Five tube joints in a worn lifting aid share this part. Four hold the shoulder booms to the back plate, and one grips the spine post and carries a 3 mm plate for elastic bands. It is the half of the joint that bears on the plate.

- Tube: 22 mm outside, thin-walled, its axis 15 mm from the plate's face.
- A cap closes over the tube. Two M5 screws, 16 mm to each side of the axis, pass through both halves.
- Two of the five also take an M5 bolt straight through the tube's middle.
- A boom presses on it with up to 620 N.
- On the post, the joint must hold 620 N along the tube by grip alone, with the screws at 2 N m.
- The tubes must stay round.
- 1,000 a year; worn indoors, in sweat.

A thousand a year of one small block is best milled from 6061-T6 flat bar in a repeated fixture. All five joints get the same three holes of 5.5 mm, so there is one part to make and stock. The middle hole is simply left empty where no bolt goes through.

The tube lies in a half round of 22 mm. The block stops 0.4 mm short of the tube's axis, so that the screws squeeze the tube and the two halves do not meet first.

At 2 N m an M5 screw pulls about 2 / (0.2 × 0.005) = 2,000 N. Two of them, with friction of 0.15 on both sides of the tube, hold 2 × 4,000 × 0.15 = 1,200 N, about twice the 620 N asked.

The screw holes leave 2.25 mm to the tube, so the screws pull close beside it. The block is 45 mm wide and 15 mm long, with a broad flat foot for the plate.

CAD program (FreeCAD, mm):

```python
"""Clamp base. The tube runs along y through the origin; the middle hole takes the cross bolt."""

import FreeCAD as App
import Part
from FreeCAD import Vector

M5_CLEAR = 5.5
TUBE = 22
CLAMP_WIDTH, CLAMP_THICK, CLAMP_RISE, CLAMP_GAP, CLAMP_SCREW = 45, 15, 15, 0.8, 16  # the screws stand close to the tube, so that it stays round, and are tightened to 2 N m


def clamp_holes():
    return [
        Part.makeCylinder(M5_CLEAR / 2, 4 * CLAMP_RISE, Vector(x, 0, -2 * CLAMP_RISE))
        for x in (-CLAMP_SCREW, 0, CLAMP_SCREW)
    ]


base = Part.makeBox(
    CLAMP_WIDTH, CLAMP_THICK, CLAMP_RISE - CLAMP_GAP / 2,
    Vector(-CLAMP_WIDTH / 2, -CLAMP_THICK / 2, -CLAMP_RISE),
)
base = base.makeFillet(1, [e for e in base.Edges if e.BoundBox.YLength > CLAMP_THICK / 2])
tube = Part.makeCylinder(TUBE / 2, 2 * CLAMP_THICK, Vector(0, -CLAMP_THICK, 0), Vector(0, 1, 0))
base = base.cut(tube)
for hole in clamp_holes():
    base = base.cut(hole)

result = base
Part.show(result)
```
